Two upright cheeks carry a spray lance on a flat base plate under a drone. Three identical pieces fix the cheeks to the plate, in a row 60 mm apart. That makes 600 a year.

Datum: the plate's top face, midway between the cheeks.

- The cheeks' inner faces are 46.5 mm apart and must stand square to the plate. Each has a 3.4 mm hole 6.35 mm above it at every piece.
- The plate is 3 mm thick, with 3.4 mm holes 6 mm to each side of the middle.
- The jet pushes back with 37 N, 107 mm above the plate. That is 4 N m, which lifts the end piece with 33 N over the row's 120 mm.
- The cheeks must come off for service without loosening the plate.
- Wet, with detergent.

With only 33 N to hold, squareness matters more than strength. A solid block gives it directly: 12.7 mm square bar in 6061, milled to 46.5 mm, so that its ends set the distance between the cheeks. Bent brackets would need two pieces at each place, and their angle would vary.

Bar of 12.7 mm puts the end threads at mid-height, 6.35 mm above the plate, in line with the cheeks' holes. Each end has an M3 thread 8 mm deep. Two more M3 threads go through from below, 12 mm apart, so the block cannot turn on the plate. The end holes, tap drill included, stop 9.5 mm in, more than 6 mm short of the vertical ones. Cheeks and plate thus have their own screws, and either comes off alone. All threads are made in one jig.

The part in FreeCAD (millimetres):

```python
"""Angle block, drawn about its centre, which lies 6.35 mm above the plate's top face; x runs from cheek to cheek."""

import FreeCAD as App
import Part
from FreeCAD import Vector

PITCH = {3: 0.5, 4: 0.7, 5: 0.8, 6: 1, 8: 1.25}
SMALL_THREAD = 8  # depth of the mount's blind M3 holes
CHEEK_X = (-15.5, 31)  # inner faces, from the drone's middle; only their distance counts here
ANGLE_BLOCK = (CHEEK_X[1] - CHEEK_X[0], 12.7, 12.7)
ANGLE_SCREW = 6  # two screws from below, each side of the block's middle
X = Vector(1, 0, 0)
Z = Vector(0, 0, 1)
SIDES = (-1, 1)


def tapped(d, depth, point, normal):
    """Blind tapped hole at point, against normal; the tap drill goes three pitches deeper."""
    thread = Part.makeCylinder(d / 2, depth, point, -normal)
    drill = Part.makeCylinder((d - PITCH[d]) / 2, depth + 3 * PITCH[d], point, -normal)
    return thread.fuse(drill)


def drilled(d, length, point):
    """Hole along z through length, centred on point."""
    return Part.makeCylinder(d / 2, length, point - Z * (length / 2), Z)


block = Part.makeBox(*ANGLE_BLOCK, Vector(*ANGLE_BLOCK) * -0.5)
for side in SIDES:
    block = block.cut(drilled(3, 20, X * (side * ANGLE_SCREW)))
    block = block.cut(tapped(3, SMALL_THREAD, X * (side * ANGLE_BLOCK[0] / 2), X * side))

result = block.removeSplitter()
Part.show(result)
```
